In a micro quadcopter the circuit board lies right above a soft lithium pouch. The space between them needs a filler that keeps the pouch down and the board's parts off its foil.

- Pouch top: 15 × 17 mm, taken as height 0.
- Board underside: 1.65 mm above it, fixed by screws after the filler is in.
- Chips and solder hang up to 0.6 mm below the board, anywhere over the pouch.
- The pouch weighs 3.5 g and pushes up with about 7 N in a crash.
- It swells with age, and the filler must yield to that.
- The filler must insulate, and stay in place while the board is lowered.
- Quantity: 200,000 a year.

The filler has to press lightly now and still give way when the pouch swells, so I choose soft foam, die cut from sheet.

It is 2 mm thick in a gap of 1.65 mm. The board squeezes it by 18%, enough to take up the play and hold the pouch down. Under the tallest parts 1.05 mm is left, where the foam is squeezed to about half and still separates them from the foil.

Since parts may hang anywhere over the pouch, the cushion covers all of it, 15 × 17 mm. One face is self-adhesive and goes on the pouch, so nothing shifts when the board comes down and the board lifts off clean. The corners have a 0.5 mm radius.

CAD program (build123d, mm):

```python
"""Cell cushion. Covers the pouch. The board squeezes it, so that it holds the cell down and keeps the board's parts off the foil."""

from build123d import *

CUSHION_W, CUSHION_L, CUSHION_T = 15, 17, 2
FOAM_R = 0.5
width = CUSHION_W
length = CUSHION_L
thickness = CUSHION_T

with BuildPart() as part:
    with BuildSketch():
        RectangleRounded(width, length, FOAM_R)
    extrude(amount=thickness)

result = part.part
```
